Where a drone's leg meets its skid, a fitting must hold the two tubes square to each other. With the datum on the skid's axis, the 20 mm skid runs straight through and has a 4.2 mm hole across it at the leg's centreline; the 18 mm leg, with a 1.5 mm wall, must end 13 mm above the datum and has a 4.2 mm hole 19 mm above its end, parallel to the skid's hole. The leg leans 20° sideways, so a 255 N upward landing load arrives at that angle to it; the load comes through a foam sleeve on the skid, which begins 21 mm to one side of the leg's centreline and has its middle at 104 mm, and 12,000 fittings a year will stand in wet grass.

Two crossing collars with three open mouths make a natural moulding. PA6-GF30 does not rust, and a slide forms each mouth.

The skid's collar is 36 mm long, so it stops 3 mm short of the foam. Its outside is 26 mm over a 20.2 mm bore; the leg's is 24 mm over 18.2 mm. Both walls are therefore 2.9 mm, as is the thinnest part of the ledge between the skid's bore and the leg's end. Even walls cool evenly.

The load's sideways share is 255 × sin 20° = 87 N. At the leg collar's mouth, 44 mm up, this makes 3.8 N m, about 4 MPa in the collar. If the skid's bending passed wholly into the leg, 255 × 0.104 = 27 N m would add about 29 MPa.

I lay the part on its side in the mould, so both bolt holes point along the draw and need no drilling. Small round pads give the bolt heads and nuts flat seats.

CAD program (build123d, mm):

```python
"""Tee. The skid runs along y, the leg comes down z."""

import math
from build123d import *

DRAFT = 1
SEAT_PLAY = 0.2
LEG_D = 18
LEG_SOCKET_D = 24
SKID_D = 20
TEE_D, TEE_LONG, TEE_HIGH, TEE_STOP, TEE_BOLT_AT = 26, 36, 44, 13, 32


def lean(depth, angle=DRAFT):
    """How far a drafted face runs in over its depth."""
    return abs(depth) * math.tan(math.radians(angle))


def lathed(profile, plane=Plane.XY, at=(0, 0)):
    """A profile of (radius, height), revolved about the plane's normal through a point of the plane."""
    upright = Plane(plane.from_local_coords(at), x_dir=plane.x_dir, z_dir=-plane.y_dir)
    with BuildPart() as solid:
        with BuildSketch(upright):
            Polygon(*profile, align=None)
        revolve(axis=Axis(upright.origin, plane.z_dir))
    return solid.part


def peg(radius, start, end, angle=DRAFT, at=(0, 0), plane=Plane.XY):
    """A round boss or core pin that narrows from start to end; if they lie on both sides of the plane, from the plane both ways."""
    side = [(radius - lean(start, angle), start), (radius, 0)] if start * end < 0 else [(radius, start)]
    return lathed([(0, start), *side, (radius - lean(end - side[-1][1], angle), end), (0, end)], plane, at)


def hole(d, start, end, at=(0, 0), plane=Plane.XY):
    return lathed([(0, start), (d / 2, start), (d / 2, end), (0, end)], plane, at)


ALONG_X = Plane(origin=(0, 0, 0), x_dir=(0, 0, 1), z_dir=(1, 0, 0))  # its points are (z, -y)
ALONG_Y = Plane(origin=(0, 0, 0), x_dir=(0, 0, 1), z_dir=(0, 1, 0))  # its points are (z, x)
TEE_PADS = ((0, TEE_D / 2 + 0.6), (TEE_BOLT_AT, LEG_SOCKET_D / 2 + 0.3))  # each bolt's height, and half its grip


def tee_bores():
    """For the skid, and for the leg with its stop."""
    seat, skid, end = (LEG_D + SEAT_PLAY) / 2, (SKID_D + SEAT_PLAY) / 2, TEE_LONG / 2
    return [lathed([(0, -end), (skid + 0.5, -end), (skid, 1 - end), (skid, end - 1), (skid + 0.5, end), (0, end)], ALONG_Y),
            lathed([(0, 0), (seat - 1.4, 0), (seat - 1.1, TEE_STOP), (seat, TEE_STOP), (seat, TEE_HIGH - 1), (seat + 0.5, TEE_HIGH), (0, TEE_HIGH)])]


end = TEE_LONG / 2
with BuildPart() as tee:
    add(lathed([(0, -end), (TEE_D / 2 - 0.8, -end), (TEE_D / 2, 0.8 - end), (TEE_D / 2, end - 0.8), (TEE_D / 2 - 0.8, end), (0, end)], ALONG_Y))
    add(lathed([(0, 0), (LEG_SOCKET_D / 2, 0), (LEG_SOCKET_D / 2, TEE_HIGH - 0.8), (LEG_SOCKET_D / 2 - 0.8, TEE_HIGH), (0, TEE_HIGH)]))
    add([peg(5, -half, half, 2, (z, 0), ALONG_X) for z, half in TEE_PADS])
    add(tee_bores(), mode=Mode.SUBTRACT)
    add([hole(4.2, -20, 20, (z, 0), ALONG_X) for z, _ in TEE_PADS], mode=Mode.SUBTRACT)

result = tee.part
```
